Each end of a stone router's gantry has a sheet-metal cover over a belt drive. The side that faces the spindle is open, and spray would reach the belt. Design the panel that closes it. Measure rearward from the cover's front and upward from its lower edge.
- The cover is a 2 mm folded steel shell, 477 mm long and 361 mm high. Over its first 189 mm it is only 187 mm high. Its outer corners have 28 mm bevels, its inner bend radius is 2 mm, and it is open below.
- The panel is welded into the shell's open edge.
- The gantry's saddle, a flat plate, lies 29.5 mm below the cover's lower edge and reaches 32 mm out of the opening toward the spindle. A plate across its front end stands up to 23 mm below that edge. The belt runs 67 mm inside the opening, with its lower edge at a height of 5 mm.
- A moving bellows passes through the opening from 273 mm rearward, up to a height of 296 mm. The panel must not touch it.
- The spindle works beside the opening, with its axis at 120 mm. Its hood comes within 20 mm, so nothing may stick out.
- 300 a year, for left and right.

Spray comes from the spindle, which works beside the front part of the opening, so that part matters most. The panel covers it from the shell's front wall to 262 mm and stops 11 mm short of the bellows. The narrow opening above the bellows stays open, which is the price of a plain shape.

The panel reaches 21 mm below the cover's lower edge over its whole length. If it ended level with that edge, spray that rises past the saddle's edge would reach the belt through the 29.5 mm gap below. The longer panel clears the saddle's front plate by 2 mm and leaves 8.5 mm over the saddle, where a straight jet passes about 10 mm under the belt.

It is a flat 2 mm DC01 blank, the same sheet as the shell, so the two weld evenly and take one coat of powder. Its edge follows the shell's inner face, with the step, the bevels and the bend radii: 2 mm at outer corners and 4 mm in the step's inner corner. It therefore locates itself and needs only short welds.

Laser cutting makes that outline without a tool. There are no folds or holes, so nothing stands out toward the hood, and one blank serves both covers.

CAD program (build123d, mm):

```python
"""Cover inner side."""

from build123d import *

SHEET, SHEET_R = 2, 2  # covers: thickness and inner bend radius
COVER_L = 477
COVER_H = 361
COVER_STEP = (189, 187)
COVER_CHAMFER = 28
COVER_INNER_L = 262
COVER_INNER_DROP = 21  # below the cover's lower edge, to keep spray off the belt
COVER_OUTLINE = [(COVER_L, 0), (COVER_L, COVER_H - COVER_CHAMFER), (COVER_L - COVER_CHAMFER, COVER_H), (COVER_STEP[0] + COVER_CHAMFER, COVER_H),
                 (COVER_STEP[0], COVER_H - COVER_CHAMFER), COVER_STEP, (COVER_CHAMFER, COVER_STEP[1]), (0, COVER_STEP[1] - COVER_CHAMFER), (0, 0)]


def inset(points, t):
    """The line that runs t to the left of the line through these points."""
    corners = [Vector(*point) for point in points]
    lefts = [Vector(a.Y - b.Y, b.X - a.X).normalized() for a, b in zip(corners, corners[1:])]
    moved = [corner + (a + b) * (t / (1 + a.dot(b))) for corner, a, b in zip(corners, lefts[:1] + lefts, lefts + lefts[-1:])]
    return [(corner.X, corner.Y) for corner in moved]


def outline(points, radii=()):
    """A face through the points; radii lists (point, radius) for the corners that are round."""
    turn = sum(a[0] * b[1] - a[1] * b[0] for a, b in zip(points, points[1:] + points[:1]))
    with BuildSketch() as face:
        Polygon(*(points if turn > 0 else points[::-1]), align=None)
        for point, radius in radii:
            fillet(face.vertices().sort_by_distance((*point, 0))[0], radius)
    return face.sketch


def bend_radii(points, t, r):
    """Radii of the bends of a sheet that lies left of the line: along the line, and along its other face."""
    lefts = [(b[0] - a[0]) * (c[1] - b[1]) > (b[1] - a[1]) * (c[0] - b[0]) for a, b, c in zip(points, points[1:], points[2:])]
    return [(p, r + t * left) for p, left in zip(points[1:], lefts)], [(p, r + t * (not left)) for p, left in zip(inset(points, t)[1:], lefts)]


def cover_side():
    return outline(inset(COVER_OUTLINE, SHEET), bend_radii(COVER_OUTLINE, SHEET, SHEET_R)[1])


with BuildPart() as side:
    extrude(Plane.YZ * cover_side(), amount=SHEET / 2, both=True)
    Box(SHEET, COVER_INNER_L, COVER_H, align=(Align.CENTER, Align.MIN, Align.MIN), mode=Mode.INTERSECT)
    with Locations((0, SHEET, 0)):
        Box(SHEET, COVER_INNER_L - SHEET, COVER_INNER_DROP, align=(Align.CENTER, Align.MIN, Align.MAX))

result = side.part
```
